This tray holds ten batteries, each 65 × 151 × 94 high, 5 mm tabs on top, 2.6 kg. The full pack weighs 31 kg and slides into a bay, flat or on its side. Heights are from the bay floor, lengths from the tray's front, x from its centre.

- Bay: 203 wide, 535 from mouth to rear stop; guides at height 114.4 overhang each side by 8.8.
- Rubber bumpers reach 4.2 inside the mouth and bear on a 2.66 handle plate on the tray's front.
- Handle: M4, x ±64, height 59.
- Cover: top at 110; M3 screws at height 102.5, in front at x ±40, in the sides at 190 and 350.
- Rear: folding handle, M3, x ±40, height 102.5; plug 16 × 30 at x 76, height 27.5, M3 ears ±14.
- M5 earth stud at x 72, length 472.

Drawn out 300 mm, it must stay level. 4,000 a year.

The bay fixes the width: 201.4 leaves 1.6 mm of play. Stop and bumpers fix the length: 535 − 4.2 − 2.66 leaves 528.1, so the tray is 528. Three rows of three batteries and one turned across fit inside.

It is an open box of 1.21 mm galvanised steel, punched, bent, and coated with its handle plate welded on.

The sides rise to 113.2, 1.2 under the guides. At 300 mm out the pack's centre of mass is about 34 in front of the mouth, and the guides hold the rear down with roughly 304 × 34 / 193 = 54 N.

At the rear the sides turn in by 3.2 over 12 mm and slope down to 110, so the tray finds the bay. The side holes are countersunk, since a raised head would rub in the bay. The plug gets a 16.3 × 30.3 window and drawn M3 collars.

The part in FreeCAD (millimetres):

```python
"""Tray."""

import math

import FreeCAD as App
import Part
from FreeCAD import Vector

H = 130
T = 1.21
R = 1.2
NOTCH = 3.5
TOP = H - T
CLEAR, COLLAR = {3: 3.4, 4: 4.5}, 1.2  # clearance holes by thread, and the height of a tapped M3 collar
COUNTERSINK = 5.2
BAR = (410, 19.05, 9.525, 1.5)
BAY = 203
BAY_H = TOP - 2 * T - BAR[2]
TRAY_W = BAY - 1.6
TRAY_L = 528
TRAY_H = 110
TRAY_SIDE = BAY_H - 2 * T - 1.2
LEAD_IN = (3.2, 12)
COVER_SCREW_X = 40
COVER_SCREW_Y = (190, 350)
COVER_SCREW_Z = TRAY_H - 7.5
HANDLE = 128
HANDLE_Z = 59
TRAY_EARTH = (72, 472)
PLUG_AT = (76, 27.5)
PLUG_BODY = (16, 30, 12)
PLUG_EARS = [(-14, 0), (14, 0)]

X, Y, Z = Vector(1, 0, 0), Vector(0, 1, 0), Vector(0, 0, 1)


def channel(origin, across, a, b, tip, run):
    """A U of bent sheet with outer faces at a, b and 0, and legs that end at tip."""

    def line(*points):
        return Part.LineSegment(*[origin + across * u + Z * v for u, v in points]).toShape()

    def arc(*points):
        return Part.Arc(*[origin + across * u + Z * v for u, v in points]).toShape()

    c = R + T
    m_out = c - (R + T) * math.sqrt(0.5)
    m_in = c - R * math.sqrt(0.5)
    wire = Part.Wire([
        line((a, tip), (a, c)),
        arc((a, c), (a + m_out, m_out), (a + c, 0)),
        line((a + c, 0), (b - c, 0)),
        arc((b - c, 0), (b - m_out, m_out), (b, c)),
        line((b, c), (b, tip)),
        line((b, tip), (b - T, tip)),
        line((b - T, tip), (b - T, c)),
        arc((b - T, c), (b - m_in, m_in), (b - c, T)),
        line((b - c, T), (a + c, T)),
        arc((a + c, T), (a + m_in, m_in), (a + T, c)),
        line((a + T, c), (a + T, tip)),
        line((a + T, tip), (a, tip)),
    ])
    return Part.Face(wire).extrude(run)


def fillet_at(shape, point, radius):
    """Round the edge whose middle is nearest to point."""
    edge = min(shape.Edges, key=lambda e: e.CenterOfMass.distanceToPoint(point))
    return shape.makeFillet(radius, [edge])


x, knee = (TRAY_W - T) / 2, TRAY_L - 2 - LEAD_IN[1]

# Floor and sides, with the tops of the sides sloping down to the lead-in
tray = channel(Vector(0, NOTCH, 0), X, -TRAY_W / 2, TRAY_W / 2, TRAY_SIDE, Y * (knee - 2 * NOTCH))
slope = Part.Face(Part.makePolygon([
    Vector(-TRAY_W / 2, knee - NOTCH, TRAY_H),
    Vector(-TRAY_W / 2, knee - NOTCH, TRAY_SIDE),
    Vector(-TRAY_W / 2, knee - NOTCH - 2 * LEAD_IN[1], TRAY_SIDE),
    Vector(-TRAY_W / 2, knee - NOTCH, TRAY_H),
])).extrude(X * TRAY_W)
tray = tray.cut(slope)

# Lead-in: the rear ends of the sides, bent inwards
bend = math.atan2(*LEAD_IN)
miter = T / 2 * math.tan(bend / 2)
dx, dy = T / 2 * math.cos(bend), T / 2 * math.sin(bend)
outer, inner = (x + T / 2, knee + miter), (x - T / 2, knee - miter)
end = (x - LEAD_IN[0], knee + LEAD_IN[1])
middle = (T + NOTCH + TRAY_H) / 2
outline = [
    (x + T / 2, knee - 2 * NOTCH),
    outer,
    (end[0] + dx, end[1] + dy),
    (end[0] - dx, end[1] - dy),
    inner,
    (x - T / 2, knee - 2 * NOTCH),
]
lead_in = Part.Face(
    Part.makePolygon([Vector(px, py, T + NOTCH) for px, py in outline + outline[:1]])
).extrude(Z * (TRAY_H - T - NOTCH))
lead_in = fillet_at(lead_in, Vector(*outer, middle), R + T)
lead_in = fillet_at(lead_in, Vector(*inner, middle), R)
tray = tray.fuse(lead_in).fuse(lead_in.mirror(Vector(0, 0, 0), X))

# Front and rear walls
tray = tray.fuse(
    channel(Vector(NOTCH - TRAY_W / 2, 0, 0), Y, 0, TRAY_L, TRAY_H, X * (TRAY_W - 2 * NOTCH))
).removeSplitter()

# Cover and bail screws, through the front and rear walls
for s in (-1, 1):
    tray = tray.cut(Part.makeCylinder(CLEAR[3] / 2, TRAY_L, Vector(s * COVER_SCREW_X, 0, COVER_SCREW_Z), Y))

# Flush screws in the sides
for s in (-1, 1):
    for y in COVER_SCREW_Y:
        head = Vector(s * TRAY_W / 2, y, COVER_SCREW_Z)
        tray = tray.cut(Part.makeCylinder(CLEAR[3] / 2, 2 * T, head, X * -s))
        tray = tray.cut(Part.makeCone(COUNTERSINK / 2, 0, COUNTERSINK / 2, head, X * -s))

# Handle screws
for s in (-1, 1):
    tray = tray.cut(Part.makeCylinder(CLEAR[4] / 2, 2 * T, Vector(s * HANDLE / 2, 0, HANDLE_Z), Y))

# Cartridge plug: a window between two collars tapped M3
width, height = PLUG_BODY[0] + 0.3, PLUG_BODY[1] + 0.3
tray = tray.cut(
    Part.makeBox(
        width, 2 * T, height, Vector(PLUG_AT[0] - width / 2, TRAY_L - 2 * T, PLUG_AT[1] - height / 2)
    )
)
for ear_x, ear_z in PLUG_EARS:
    ear = Vector(PLUG_AT[0] + ear_x, TRAY_L, PLUG_AT[1] + ear_z)
    tray = tray.fuse(Part.makeCylinder((3 + T) / 2, COLLAR, ear - Y * T, -Y))
    tray = tray.cut(Part.makeCylinder(3 / 2, 3 * T, ear, -Y))

# Earth stud in the floor
tray = tray.cut(Part.makeCylinder(5 / 2, 2 * T, Vector(*TRAY_EARTH, 0)))

result = tray.removeSplitter()
Part.show(result)
```
